**Wanted:** a part that carries torque from a cross tube to the front wall of a worn plastic box.

- Tube: aluminium, 20 deep × 30 high outside, corner radius 0.5. Its centre is the datum.
- Box wall: flat seats 14.1 mm in front of the datum, with M4 screws 54 mm above and 42 mm below it. The screws come from the front and reach 7.5 mm past the seat.
- Torque about the tube: 54 N m at worst, reversing at up to 21 N m in walking.
- A clamp screw with a 15 mm washer slides along the tube's front face at mid-height, and must pass the bracket.
- Width along the tube: at most 8.2 mm, centred on the screws; a wall of the box stands beside it.
- Indoors, some sweat.
- 240 a year, two in each product.

The torque turns into a push and a pull at the two screws: 54.4 N m / 96 mm = 567 N. A flat profile does this without bends, so I cut it by laser from 8 mm 6061-T6, then drill, tap and anodise it.

The window is 0.2 mm larger than the tube on each side, for adhesive. Tube and window are rectangular, so the shape also resists turning if the bond weakens.

A 16 mm gap in the front lets the washer pass. The rear wall is therefore the strong side, 9.7 mm deep. From there the plate tapers to feet 10 mm deep. If the bond took nothing, the rear wall would see 567 × 39 / 125 = 177 MPa, against a yield near 275.

The M4 threads run through the whole foot and leave 2 mm of metal on each side.

CAD program (CadQuery, mm):

```python
"""Bracket. Bonded round the cross tube; its feet take the tube's torque to the box's front wall.
x is forward, y up, z along the tube. The origin lies 0.1 in front of the tube's centre, on one face of the plate."""

import cadquery as cq

TUBE_H = 30
TUBE_T = 20
TUBE_WALL = 2
TUBE_CORNER = 0.5
LINER_FLOOR = 0.9
CLAMP_WASHER = (5.3, 15, 1)
BRACKET_T = 8
BRACKET_FRONT = 14
BRACKET_REAR = -20
BRACKET_TIP = 10
BRACKET_PLAY = 0.2
BRACKET_SCREWS_Z = (54, -42)
BRACKET_TAPER_Z = (23, 36)
BRACKET_END = 6
ARM_T = 14
TUBE_FRONT = ARM_T / 2 + LINER_FLOOR + TUBE_WALL
TUBE_X = TUBE_FRONT - TUBE_T / 2

(spine, neck), tip = BRACKET_TAPER_Z, BRACKET_FRONT - BRACKET_TIP
top, bottom = BRACKET_SCREWS_Z[0] + BRACKET_END, BRACKET_SCREWS_Z[1] - BRACKET_END
way = CLAMP_WASHER[1] / 2 + 0.5

bracket = (
    cq.Workplane("XY")
    .polyline([(BRACKET_FRONT, bottom), (BRACKET_FRONT, top), (tip, top), (tip, neck), (BRACKET_REAR, spine), (BRACKET_REAR, -spine), (tip, -neck), (tip, bottom)])
    .close()
    .extrude(BRACKET_T)
    .edges("|Z")
    .fillet(2)
)

# for the clamp screw and its washer
clamp_way = cq.Workplane("XY").box(BRACKET_FRONT, 2 * way, BRACKET_T, centered=(False, True, False))

tube = (
    cq.Workplane("XY", origin=(TUBE_X, 0, 0))
    .rect(TUBE_T + 2 * BRACKET_PLAY, TUBE_H + 2 * BRACKET_PLAY)
    .extrude(BRACKET_T)
    .edges("|Z")
    .fillet(TUBE_CORNER + BRACKET_PLAY)
)

screws = (
    cq.Workplane("YZ", origin=(tip, 0, 0))
    .pushPoints([(z, BRACKET_T / 2) for z in BRACKET_SCREWS_Z])
    .circle(4 / 2)
    .extrude(BRACKET_TIP)
)

result = bracket.cut(clamp_way).cut(tube).cut(screws)
```
